- Hinged cover of a bench mini centrifuge. Tubes stay visible, and a loose 3 g tube (0.7 J) must not get out.
- Datum: rotor axis and bench top; front is −y.
- Hinge: 3 mm pin at y 72.5, height 43. Pockets for the lid run from x −25.8 to −12.8 and from 4.3 to 26.6. The second also holds, on the pin, a 9 mm long spring at its inner end and an O-ring squeezed to 1.25 mm at its outer end; the spring presses the lid on the ring with 23 N. The flat housing back lies 3.5 mm behind the pin.
- Housing rim: radius about 76; height 46.8 in front, 52.8 at the sides, 46.5 behind.
- Front trough for the lid's edge: radius 71.5 to 74.4; floor at height 34.7 in front, rising 17° rearward.
- Two latch noses at x ±20, underside at height 39.2, 8 wide and 4 high, reaching radius 73.9. They hold the lid against 3 N upward.
- Rotors sweep radius 47 up to height 97 and radius 31 up to 107, and shake 1.5 mm.
- Opens at least 80° to a stop that bears 5 N at the far edge.
- 30,000 a year; damp cloth only.

The cover must be clear and take a blow, so it is polycarbonate, injection moulded with a 2.2 mm wall. Toward the front rim the wall thickens to 4.3 mm, because the inside must not be wider than the lip below it. The hinge knuckles are thicker still, with 5.3 mm of solid plastic above their bores. These places set the cooling time, and the first mouldings must be looked over at both for sinks and voids. The dome rises to 123 mm and clears both swept bodies.

A lip about 2 mm thick drops into the trough. Its lower edge slopes 17° like the floor and stays 0.8 mm above it. Two half-round eyes of 5 mm radius, flat side down at height 39, take the noses with 0.2 mm of play below them.

Two knuckles, 12 mm wide with 3.2 mm bores, turn on the pin. Behind them, heels reach 11 mm past the hinge and land flat on the housing's back at 95°. There, 5 N at the far edge, 149 mm out, becomes at least 5 × 149 / 11 = 68 N. Four gussets, 2.3 mm thick at the heels and thinner upward for draft, carry that load up into the dome.

The eyes and the knuckles' bores need slides; the rest parts along the rim.

The part in build123d (millimetres):

```python
"""Lid."""

import math
from functools import cache
from build123d import *

WALL = 2.2
DRAFT = 1
HINGE_Y, HINGE_Z, LUG_R = 72.5, 43, 3.5
RIM = (-78, 46.8), (0, 52.8), (HINGE_Y, HINGE_Z + LUG_R)
DECK_BACK = 66.5
BACK_Y = HINGE_Y + LUG_R
EYE_X = 20
EYE_Z = 39
EYE_R = 5
DOME = (76.8, 42), (74, 79), (41, 123), (0, 123)  # poles of a Bezier curve
LIP_IN, LIP_OUT, LIP_Z, LIP_SLOPE = 71.9, 74, 35.5, 17
LID_BACK, LID_GAP = HINGE_Y - 3, 0.4  # inside of the flat back, and its gap over the lugs
KNUCKLE_X, KNUCKLE_W, HEEL_L, HEEL_T = 19.3, 12, 11, 2.2
GUSSET_T, GUSSET_H = 2.4, 26
PIN_D = 3
PIN_PLAY = 0.2
LID_STOP = 95
FAR = 100  # past everything


def tan(degrees):
    return math.tan(math.radians(degrees))


def turned(*points, blends=None):
    """A profile turned about z; blends gives the radius at some of its corners."""
    with BuildPart() as body:
        with BuildSketch(Plane.XZ) as profile:
            Polygon(*points, align=None)
            for corner, radius in (blends or {}).items():
                fillet(profile.vertices().sort_by_distance((*corner, 0))[0], radius)
        revolve(axis=Axis.Z)
    return body.part


def across(width, *points):
    """A side view, extruded along x."""
    with BuildPart() as body:
        with BuildSketch(Plane.YZ):
            Polygon(*points, align=None)
        extrude(amount=width / 2, both=True)
    return body.part


def block(x, y, z, width, depth, height):
    """A drafted block that stands on z, or hangs from it if its height is negative."""
    with BuildPart() as body:
        with BuildSketch(Plane.XY.offset(z)):
            with Locations((x, y)):
                Rectangle(width, depth)
        extrude(amount=abs(height), dir=(0, 0, math.copysign(1, height)), taper=DRAFT)
    return body.part


def rod(d, z0, z1, draft=0.5):
    """A round boss or core pin, d across at z0 and wider toward z1."""
    return turned((0, z0), (d / 2, z0), (d / 2 + abs(z1 - z0) * tan(draft), z1), (0, z1))


def under_rim(drop=0, lift=0):
    """All that lies under the rim, which is highest at the sides; lift raises its back end."""
    with BuildPart() as body:
        with BuildSketch(Plane.YZ):
            with BuildLine():
                rim = ThreePointArc(*[(y, z - drop + lift * k / 2) for k, (y, z) in enumerate(RIM)])
                Polyline(rim @ 1, (FAR, (rim @ 1).Y), (FAR, -FAR), (-FAR, -FAR), (-FAR, (rim @ 0).Y), rim @ 0)
            make_face()
        extrude(amount=FAR, both=True)
    return body.part


def over_lip(drop=0):
    """All that lies over the sloping edge of the lid's lip."""
    return across(2 * FAR, *[(y, LIP_Z - drop + (y + LIP_OUT) * tan(LIP_SLOPE)) for y in (-FAR, FAR)], (-FAR, FAR))


def behind(y):
    """All that lies behind a drafted flat, which passes y at the height of the hinge."""
    return across(2 * FAR, *[(y - h * tan(DRAFT), HINGE_Z + h) for h in (-FAR, FAR)], (FAR, HINGE_Z + FAR), (FAR, HINGE_Z - FAR))


def half_round(radius):
    with BuildSketch() as outline:
        Circle(radius)
        split(bisect_by=Plane.ZX)
    return outline.sketch


def pin_bore(d):
    return Pos(0, HINGE_Y, HINGE_Z) * Rot(0, 90, 0) * Solid.make_cylinder(d / 2, 2 * FAR, Plane.XY.offset(-FAR))


def dome(t=0):
    """The lid's outer form, or the room inside a wall of thickness t."""
    with BuildPart() as body:
        with BuildSketch(Plane.XZ):
            with BuildLine():
                curve = Bezier(*[(r - t * a, z - t * b) for (r, z), (a, b) in zip(DOME, ((1, 0), (1, 0.5), (0.5, 1), (0, 1)))])
                Polyline(curve @ 1, (0, DOME[0][1]), curve @ 0)
            make_face()
        revolve(axis=Axis.Z)
        add(rod(2 * (DOME[0][0] - t), DOME[0][1], 0, 0))
        add(behind(LID_BACK + WALL - t), mode=Mode.SUBTRACT)
    return body.part


def lid_eyes():
    with BuildPart() as eyes:
        with BuildSketch(Plane.XZ.offset(DECK_BACK - 1)):
            with Locations((-EYE_X, EYE_Z), (EYE_X, EYE_Z)):
                add(half_round(EYE_R))
        extrude(amount=FAR / 2)
    return eyes.part


def heel_underside(y):
    """Its height at y behind the hinge; it lands flat on the back panel at LID_STOP."""
    turn = math.radians(LID_STOP + DRAFT)
    return HINGE_Z + (LUG_R + 0.03 - y * math.cos(turn)) / math.sin(turn)


@cache
def make_lid():
    seam = RIM[0][1]
    heel_z = [heel_underside(y) for y in (LUG_R, HEEL_L)]
    with BuildPart() as knuckle:
        with BuildSketch(Plane.YZ):
            with BuildLine():
                eye = ThreePointArc((LID_BACK + 0.1, HINGE_Z), (HINGE_Y + 0.2, HINGE_Z - 3.1), (BACK_Y - 0.1, HINGE_Z))
                Polyline(eye @ 1, (BACK_Y, heel_z[0]), (HINGE_Y + HEEL_L, heel_z[1]), (HINGE_Y + HEEL_L, heel_z[1] + HEEL_T),
                         (LID_BACK, heel_z[1] + HEEL_T), eye @ 0)
            make_face()
        extrude(amount=KNUCKLE_W / 2, both=True)
    with BuildPart() as gusset:  # carries the heel's load into the dome
        root = heel_z[1] + HEEL_T
        add(across(2 * GUSSET_T, (DECK_BACK - 10, root - 0.3), (HINGE_Y + HEEL_L - 1, root - 0.3), (DECK_BACK - 10, root + GUSSET_H)))
        add(block(0, DECK_BACK, root - 1, GUSSET_T - 0.1, 30, GUSSET_H + 2), mode=Mode.INTERSECT)
    with BuildPart() as lip:
        add(rod(2 * LIP_OUT - 0.2, LIP_Z - 2, RIM[1][1] + 1))
        add(over_lip(), mode=Mode.INTERSECT)
        add(under_rim(lift=LID_GAP), mode=Mode.INTERSECT)
    with BuildPart() as room:
        add(dome(WALL))
        add(rod(2 * (LIP_IN - (DOME[-1][1] - seam) * tan(DRAFT)), DOME[-1][1], 0, DRAFT), mode=Mode.INTERSECT)
    with BuildPart() as lid:
        add(dome())
        add(under_rim(lift=LID_GAP), mode=Mode.SUBTRACT)
        add(lip.part)
        with Locations(*[(x + side * (KNUCKLE_W - GUSSET_T) / 2, 0) for x in (-KNUCKLE_X, KNUCKLE_X) for side in (-1, 1)]):
            add(gusset.part)
        add(room.part, mode=Mode.SUBTRACT)
        with Locations((-KNUCKLE_X, 0), (KNUCKLE_X, 0)):
            add(knuckle.part)
        add([lid_eyes(), pin_bore(PIN_D + PIN_PLAY)], mode=Mode.SUBTRACT)
    return lid.part


result = make_lid()
```
